This is the outer ring of a wheel bearing, pressed into a 68 mm hub bore (N7 or P7) against a shoulder that has a 1 mm corner radius and a 60 mm opening; outside limits are 0/-0.016 mm and, by the standard, the ring is 14.5 mm wide. Measured from the face on that shoulder, 22 tapered rollers run on its inner cone from 1.1 to 13.1 mm, and the cone must be 56.897 mm across at the face and widen at a half angle of 14 degrees 10 minutes, so that any maker's inner ring fits. It carries 5 kN radial with 3 kN thrust towards the shoulder for 500 million turns, and kerb strikes of 30 kN, in grease at -40 to 120 °C; 500,000 are needed a year.

The interfaces fix the raceway, outside and width, which leaves the steel, the edges and the way in. Rolling contact needs a hard surface, so the ring is 100Cr6, forged, turned, hardened in oil, ground on faces, outside and raceway, and honed. The wall is thin enough to harden through.

The raceway is one plain cone without ribs, so the inner ring can lift out and the grinding wheel has a clear run. It extends past the roller track at both ends.

For pressing in, the outside tapers at 15 degrees over the first 2.5 mm and is 0.67 mm smaller on the radius at the back face. With a 1.5 mm corner radius, this also clears the shoulder's 1 mm fillet. The flat left on the shoulder runs from 60 to 64.4 mm diameter, about 425 mm², so 3 kN presses at only 7 MPa.

At the wide mouth the wall is 1.9 mm. Corners of 0.6 and 0.3 mm there leave a real land of about 1 mm.

CAD program (CadQuery, mm):

```python
"""Cup."""

from math import radians, tan
import cadquery as cq

OUTSIDE = 68
CUP_WIDTH = 14.5
CUP_THROAT, CUP_ANGLE = 56.897, 14 + 10 / 60  # the standard's raceway, which takes any maker's cone
APEX = CUP_THROAT / 2 / tan(radians(CUP_ANGLE))
CUP_LEAD, CUP_LEAD_ANGLE = 2.5, 15  # leads it into the hub
CUP_BACK_CORNER = 1.5
CUP_FRONT_CORNER = 0.6
EDGE = 0.3  # the raceway's edges, at both faces


def at_height(angle, z):
    """(r, z) on a ray from the apex, at a height."""
    return (APEX + z) * tan(radians(angle)), z


r = OUTSIDE / 2
back, front = (r - CUP_LEAD * tan(radians(CUP_LEAD_ANGLE)), 0), (r, CUP_WIDTH)
raceway = [at_height(CUP_ANGLE, CUP_WIDTH), at_height(CUP_ANGLE, 0)]
inner, outer = cq.selectors.RadiusNthSelector(0), cq.selectors.RadiusNthSelector(-1)

cup = (
    cq.Workplane("XZ")
    .polyline([back, (r, CUP_LEAD), front, *raceway])
    .close()
    .revolve(360, (0, 0, 0), (0, 1, 0))
)
cup = cup.faces("<Z").edges(outer).fillet(CUP_BACK_CORNER)
cup = cup.faces(">Z").edges(outer).fillet(CUP_FRONT_CORNER)
cup = cup.faces(">Z").edges(inner).fillet(EDGE)
cup = cup.faces("<Z").edges(inner).fillet(EDGE)

result = cup
```
